- Raises and lowers a cleaning deck under a floor robot: a gear motor turns it, and a link hangs from its pin.
- Datum: the motor's horizontal shaft, 8 mm with a 0.5 mm flat, standing 12 mm out of the motor's face.
- The pin must reach 12.5 mm above the shaft's axis with the deck raised, and 18 mm straight below it with the deck on the floor.
- The pin is a bought shoulder screw: 6 mm shoulder, M5 thread 8 mm long.
- A steel plate lies 24 mm above the shaft's axis.
- The motor stalls at 7 N m, which is 390 N at the pin.
- The link runs past the crank's outer face, so nothing may stand out there but the pin.
- Splashes of dirty water; 2,000 a year.

Straight down, the pin is 18 mm below the shaft, so the throw is 18 mm. The outline is two 9 mm radii joined by straight sides. With the deck raised, the arm's end reaches 12.5 + 9 = 21.5 mm, under the plate at 24.

Thickness follows from the threads, not from bending. The M5 pin brings 8 mm of thread, so the arm is 10 mm thick and leaves 2 mm to the motor's face. At stall the section through the bore sees 7,000 · 9 / 4,433 = 14 MPa, which aluminium carries easily, and it does not rust.

The blank is laser-cut from plate. The bore is then reamed to 8.02 mm, the pin's hole is tapped M5, and an M4 set screw enters from the end opposite the pin to bear on the shaft's flat. The outer face stays plain for the link.

The part in CadQuery (millimetres):

```python
"""Crank, drawn lying flat: the motor's shaft runs along Z, and z = 0 is the face toward the motor."""

import cadquery as cq

CRANK_R = 18
CRANK_X = (20, 30)

CRANK_T, CRANK_END = CRANK_X[1] - CRANK_X[0], 9


def make_crank():
    crank = (
        cq.Workplane("XY")
        .center(CRANK_R / 2, 0)
        .slot2D(CRANK_R + 2 * CRANK_END, 2 * CRANK_END)
        .extrude(CRANK_T)
        .faces(">Z")
        .workplane(origin=(0, 0, 0))
        .hole(8.02)
        .pushPoints([(CRANK_R, 0)])
        .hole(5)
    )
    set_screw = cq.Workplane("YZ", origin=(0, 0, CRANK_T / 2)).circle(4 / 2).extrude(-12)
    return crank.cut(set_screw)


result = make_crank()
```
